- One sheet of a servo rotor's iron core. It carries magnet flux and passes torque to the shaft.
- Datum: shaft axis, with y through the middle of the shaft's keyway.
- Shaft: 34.06 mm over its knurl; keyway 6 mm wide with its floor 15 mm from the axis.
- Magnets: eight a row, inner radius 34 mm, each spanning 42.6°. They are bonded on and must be held at even spacing.
- The core is 50 mm long, in two packs of 25 mm with one magnet row each. The rows must stand 7.5° apart to reduce cogging, preferably with one kind of sheet.
- Peak torque 23.3 N m; up to 3,000 rpm; about 120 °C.
- 2,000,000 sheets a year.

Two million sheets justify a progressive die. The 0.5 mm M400-50A strip comes coated with bonding varnish, so each pack is stacked and baked without rivets.

One sheet serves both packs because its tongue lies 3.75° off a pole. Turn a pack over, and its poles move to 3.75° on the other side: the rows are then 7.5° apart on a single straight keyway.

The 34 mm bore grips the knurl by 0.06 mm. The tongue is 5.9 mm wide, with 0.05 mm of play each side, and reaches 1.8 mm into the keyway. If it took the whole peak torque alone, its flank would see about 23 MPa over the full core.

Eight ribs, 1.2 mm wide and 0.8 mm high, stand in the 1.4 mm gaps between magnets and space them without a fixture. Eight 4 mm holes lie on a 24 mm radius.

The model, in build123d:

```python
"""Rotor lamination. Its tongue lies half the skew off a pole: the rear pack is a front pack turned over."""

import math
from build123d import *

SHEET = 0.5
KEY_W = 6
KEY_DEPTH = 3.5
CORE_SEAT_R = 17
CORE_KEY_FLOOR = 15
POLES = 8
SKEW = 7.5
CORE_R = 34
CORE_RIB, CORE_HOLE_R, CORE_HOLE, TONGUE_PLAY = (0.8, 1.2), 24, 4, 0.1


def turned(point, angle):
    c, s = math.cos(math.radians(angle)), math.sin(math.radians(angle))
    return (point[0] * c - point[1] * s, point[0] * s + point[1] * c)


def polar(radius, angle):
    return turned((radius, 0), angle)


def annulus(inner, outer, holes=(), hole_d=0):
    with BuildSketch() as plan:
        Circle(outer)
        Circle(inner, mode=Mode.SUBTRACT)
        if holes:
            with Locations(*holes):
                Circle(hole_d / 2, mode=Mode.SUBTRACT)
    return plan.sketch


with BuildPart() as lamination:
    with BuildSketch():
        add(annulus(CORE_SEAT_R, CORE_R, [polar(CORE_HOLE_R, 360 / POLES * i - SKEW / 2) for i in range(POLES)], CORE_HOLE))
        with PolarLocations(CORE_R, POLES, 180 / POLES - SKEW / 2):  # ribs that locate the magnets
            Rectangle(2 * CORE_RIB[0], CORE_RIB[1])
        with Locations((0, CORE_KEY_FLOOR + 2 * TONGUE_PLAY)):
            RectangleRounded(KEY_W - TONGUE_PLAY, KEY_DEPTH, 0.3, align=(Align.CENTER, Align.MIN))
    extrude(amount=SHEET)

result = lamination.part
```
